Needed: 20,000 caps a year to keep pool water out of a robot's charging socket. The user should see whether the socket is dry before opening it.

All heights are from the cap's seat, in mm.

- The socket has an M24 x 1.5 male thread from 0.2 to 9. Above it a tube of 18 outside and 14 inside diameter ends in a flat rim at 20.
- A silicone ring, 21 x 12 x 2.5, lies in the cap and must be squeezed by a fifth on that rim. It must stay in the cap when this is off.
- The cap seats on a 1 thick strap. The strap's other end, 11 across and 1 thick with a 4.1 hole, must snap on to the cap's top at about 24 and let it turn. The strap is clear polypropylene.
- On one side a wall stands 18.3 from the axis.
- Wet fingers turn it.
- 3 m of chlorinated water, and sun.

To look inside, the cap must be clear, and it gets knocked, so I take polycarbonate from a polished cavity, in a UV-stabilised grade, as the plain one yellows in the sun. The view is down through the ring's 12 mm hole. The strap's 11 mm eye covers most of that, so it has to be clear too. The thread is tapped afterwards in a plain moulded bore of 22.5 mm. That spares the mould an unscrewing core.

The inner top is at 22 mm. The ring's face is then at 19.5 mm, and the rim at 20 mm squeezes it by 0.5 of 2.5 mm. The bore there is 20.6 mm, so the 21 mm ring holds by itself. At 3 m the water presses the cap down with about 7 N. The strap under the cap takes this, so it adds no squeeze, but it doesn't lift the cap off the seal either.

Twenty ribs round the skirt and eight above give wet fingers a grip. Over them the cap is 31.2 mm across, 2.7 mm clear of the wall. On top a button with a 4 mm neck and a 4.5 mm head takes the strap's eye. The solid head is too stiff to be pulled out through the neck's part of the mould, so two small slides form the button.

CAD program (CadQuery, mm):

```python
"""Port cap. It screws on the socket's M24 x 1.5 barrel."""

import math
import cadquery as cq

CAP_H = 24


def spun(*points):
    """An outline (r, z) revolved about Z."""
    return cq.Workplane("XZ").polyline(points).close().revolve(360, (0, 0, 0), (0, 1, 0))


def post(z0, z1, d, draft=0.6):
    """A round boss or hole, d across at z0, narrowing toward z1."""
    end = d / 2 - abs(z1 - z0) * math.tan(math.radians(draft))
    return spun((0, z0), (d / 2, z0), (end, z1), (0, z1))


CAP_THREAD_L = 9.5
CAP_BORE_L = 12
CAP_CORE_R = 11.25

cap = spun((12, 0), (14.8, 0), (14.6, 12), (12.9, 13.5), (12.7, CAP_H - 1), (11.7, CAP_H), (2, CAP_H), (2, CAP_H + 1.3), (2.24, CAP_H + 1.6),
           (1.6, CAP_H + 3), (0, CAP_H + 3), (0, CAP_H - 2), (10.3, CAP_H - 2), (10.5, CAP_BORE_L + 0.45), (CAP_CORE_R, CAP_BORE_L),
           (CAP_CORE_R, CAP_THREAD_L), (12, CAP_THREAD_L))

rib = post(0, 12, 2.2, 1).val()  # grip ribs
cap = cap.union(cq.Workplane("XY").polarArray(14.5, 0, 360, 20).eachpoint(lambda loc: rib.moved(loc)))

boss = post(12.5, CAP_H - 1, 2.8, 1).val()
cap = cap.union(cq.Workplane("XY").polarArray(12.5, 0, 360, 8).eachpoint(lambda loc: boss.moved(loc)))

result = cap
```
